Behind the bumper of a driverless sweeper, a guard hangs from the bumper's beam, carries its guide rods and meets obstacles between the two side brushes. Positions are x from the centreline and z from the floor. The beam is a level sheet, 4 mm thick with its underside at z 203, and has two slots 30.2 × 4.2 mm centred at x ±85. Four rods with M6 ends meet the guard's rear face at x ±125, z 190 and x ±45, z 160. Springs round them push with 62 N at rest and 115 N after 12 mm of travel, where the guard also hits the end stops. A thin lead passes at x −24, z 140, in a grommet for an 18 mm hole. Two inductive switches behind the guard, at x ±85, z 182, sense its steel once it has moved back 5 mm, and stop the wheels. The brushes turn about x ±208 on discs 242 mm across, and rise when lifted: the discs' front edges then reach the guard's plane, at z 123 to 130. The plan is 300 machines a year.

If the guard stands upright under the beam, it also serves as the beam's web: the flat sheet alone would bend easily up and down. I cut it from 4 mm S235, which fits the beam's slots and which the switches can sense, and give it two 30 mm tabs. In front of the switches it has no holes. It is then welded and coated with the beam.

At the top it is 380 mm wide, to support the beam and hold the outer rods. Lower down it narrows in steps to 212 mm and then 172 mm, to keep away from the brushes. It ends at z 112, so an obstacle taller than that between the brushes pushes the bumper.

The rod holes are 6.1 mm, a close fit on the M6 ends, because they set the rods' spacing. One 18 mm hole takes the grommet. The part stays flat, and the rod holes are drilled after the laser has cut the outline. They must be plugged while the part is coated: 0.08 mm of paint all round would leave 5.94 mm, and an M6 thread measures up to 5.97 mm.

The part in build123d (millimetres):

```python
"""Front guard. Hangs between the brushes, carries the guide rods, and is the web of the beam."""

import math
from functools import cache
from build123d import *

X, Y, Z = Vector(1, 0, 0), Vector(0, 1, 0), Vector(0, 0, 1)
TAB = 30


def seat(at, out, across=None):
    """Where a screw, nut or panel unit bears; its z points out of the work."""
    return Plane(Vector(at), x_dir=across, z_dir=Vector(out)).location


def on_skin(body, start, way):
    """The seat where a line from start first meets a curved body."""
    hits = [hit for hit in body.find_intersection_points(Axis(start, way)) if (hit[0] - Vector(start)).dot(Vector(way)) > 0]
    point, normal = min(hits, key=lambda hit: (hit[0] - Vector(start)).length)
    return seat(point, normal if normal.dot(Vector(way)) < 0 else -normal)


def outline(corners, r=0):
    """A polygon; each corner is (u, v), rounded by r, or (u, v, its own radius)."""
    turn = sum(a[0] * b[1] - b[0] * a[1] for a, b in zip(corners, [*corners[1:], corners[0]]))
    corners = corners if turn > 0 else corners[::-1]
    with BuildSketch() as sketch:
        Polygon(*[c[:2] for c in corners], align=None)
        for c in corners:
            if radius := c[2] if len(c) > 2 else r:
                fillet(sketch.vertices().sort_by_distance((*c[:2], 0))[0], radius)
    return sketch.sketch


def mirrored(half):
    """The corners of a symmetric outline from those of its +u half."""
    return [*half, *[(-c[0], *c[1:]) for c in half[::-1] if c[0]]]


def rectangle(u0, u1, v0, v1, r=0):
    return outline([(u0, v0), (u1, v0), (u1, v1), (u0, v1)], r)


def grown(corners, by):
    """The corners of an outline, moved out by a distance; outside radii grow with it."""
    n, out = len(corners), []
    sense = math.copysign(1, sum(corners[k - 1][0] * c[1] - c[0] * corners[k - 1][1] for k, c in enumerate(corners)))
    for k, c in enumerate(corners):
        a, b = (Vector(c[:2]) - Vector(corners[k - 1][:2])).normalized(), (Vector(corners[(k + 1) % n][:2]) - Vector(c[:2])).normalized()
        p = Vector(c[:2]) + (a + b).cross(Z) * (sense * by / (1 + a.dot(b)))
        out.append((p.X, p.Y, *[max(r + by * math.copysign(1, sense * a.cross(b).Z), 0.5) if r else 0 for r in c[2:]]))
    return out


def prism(plane, sketch, start, end, mode=Mode.ADD):
    """Extrudes a sketch along a plane's normal, in the piece being built."""
    extrude(plane.offset(start) * sketch, end - start, dir=plane.z_dir, mode=mode)


def tapered(plane, levels):
    """A solid through outlines at heights over a plane: [(height, corners), ...]."""
    return Solid.make_loft([(plane.offset(h) * outline(corners)).face().outer_wire() for h, corners in levels], ruled=True)


def pierce(holes, depth, above):
    """Holes of several sizes through one wall: [(seats, diameter), ...]."""
    add([s * Pos(0, 0, -depth) * Solid.make_cylinder(d / 2, depth + above) for seats, d in holes for s in seats], mode=Mode.SUBTRACT)


def plate(plane, sketch, t, holes=()):
    """A flat piece; holes: [(seats, diameter), ...]."""
    with BuildPart() as part:
        prism(plane, sketch, 0, t)
        if holes:
            pierce(holes, 60, 40)
    return part.part


def tab(u, v0, v1):
    """A tab on an edge that runs along u."""
    return rectangle(u - TAB / 2, u + TAB / 2, v0, v1)


FRONT_VIEW = Plane.XZ  # sketches in (x, z), extruded along -y
DECK_Z = 254
BUMPER_X, BUMPER_Y, BUMPER_END, BUMPER_CREASE, BUMPER_TOP = 360, 40, 272, 216, DECK_Z - 0.5
BUMPER_PLAN = [(0, BUMPER_Y - 2, 1500), (290, 56, 125), (BUMPER_X, 248, 40), (BUMPER_X, 330)]
BUMPER_CROWN = [(0, 111, 1500), (266, 120, 90), (312, 252, 40), (312, 330)]
BUMPER_EDGE = [(0, 134), (95, 134), (205, 172), (BUMPER_END, 174), (BUMPER_END, 260), (0, 260)]  # y, z
BUMPER_FOOT = 130
EDGE_LIVE = 7


def bumper_plan(half, by):
    return grown([*half, *[(-c[0], *c[1:]) for c in half[:0:-1]]], by)


@cache
def bumper_form(inset=0):
    return tapered(Plane.XY, [(BUMPER_FOOT, bumper_plan(BUMPER_PLAN, -inset)), (BUMPER_CREASE - 0.55 * inset, bumper_plan(BUMPER_PLAN, -1.5 - inset)),
                              (BUMPER_TOP - inset, bumper_plan(BUMPER_CROWN, -0.3 * inset))])


EDGE_LEAD = [on_skin(bumper_form(), (-24, 0, BUMPER_EDGE[0][1] + EDGE_LIVE - 1), Y)]  # between the brushes
BEAM_Z = 203
BEAM_T = 4
BEAM_Y = 70
GUIDES = [seat((x, BEAM_Y, z), Y, X) for x, z in ((-125, 190), (-45, 160), (45, 160), (125, 190))]  # as low as the brushes allow
GUARD_TABS = (-85, 85)
GUARD_WAY = seat((EDGE_LEAD[0].position.X, BEAM_Y, EDGE_LEAD[0].position.Z), Y)  # for the lead of the contact edge
SMALL_GROMMET_D = 18

shape = outline(mirrored([(86, 112, 3), (106, 134, 3), (106, 160, 10), (140, 178, 10), (190, 196, 3), (190, BEAM_Z)])) + [tab(x, BEAM_Z, BEAM_Z + BEAM_T) for x in GUARD_TABS]

result = plate(FRONT_VIEW.offset(-BEAM_Y), shape, BEAM_T, [(GUIDES, 6.1), ([GUARD_WAY], SMALL_GROMMET_D)])
```
